For the free-swivelling front wheel of a robotic mower we need a tread that rolls quietly over paving and doesn't scuff the lawn when the mower turns on the spot. The wheel's axis runs 40 mm above the ground. Its rim is Ø66 and 27 wide, with a groove in the middle 3 wide and down to Ø63; the rim comes in two halves that close round the tread from both sides. A bump loads the wheel with 130 N, and side forces come with every swivel. Sun, water and grit are normal. Make 100,000 a year.

Quiet rolling and wear on paving call for a tough elastomer, and TPU can be injection moulded in short cycles without curing.

The tread is crowned: Ø80 in the middle, falling to Ø68 at the edges. On the spot it turns on a narrow patch and not on two sharp edges, which spares the grass. That leaves about 9 mm of TPU in the middle, rib included, where the bump arrives, and little more than 1 mm at the sides.

The bore is moulded about 2.4 % smaller than its seat, Ø64.4 on the Ø66 rim, so the tyre grips by its own stretch. A 3 mm wide rib in the middle sits in the rim's groove and takes the side forces. Since the bore narrows only towards the middle, the cores pull out to both sides, with the parting line round the middle of the tread.

CAD program (build123d, mm):

```python
"""Caster tyre."""

from build123d import *

CASTER_R = 40
CASTER_W = 28
STRETCH = 0.978  # the tyre's bore and rib are moulded to this fraction of their seats' size

side, seat, bead = CASTER_W / 2, 32.9 * STRETCH, 31.5 * STRETCH
with BuildPart() as tyre:
    with BuildSketch(Plane.XZ):
        with BuildLine():
            Polyline((34, side), (seat + 0.5, side), (seat, side - 3), (seat, 1.5), (bead, 1.5), (bead, -1.5), (seat, -1.5), (seat, 3 - side), (seat + 0.5, -side), (34, -side))
            Spline((34, -side), (38.3, -8.5), (CASTER_R, 0), (38.3, 8.5), (34, side))
        make_face()
    revolve(axis=Axis.Z)

result = tyre.part
```
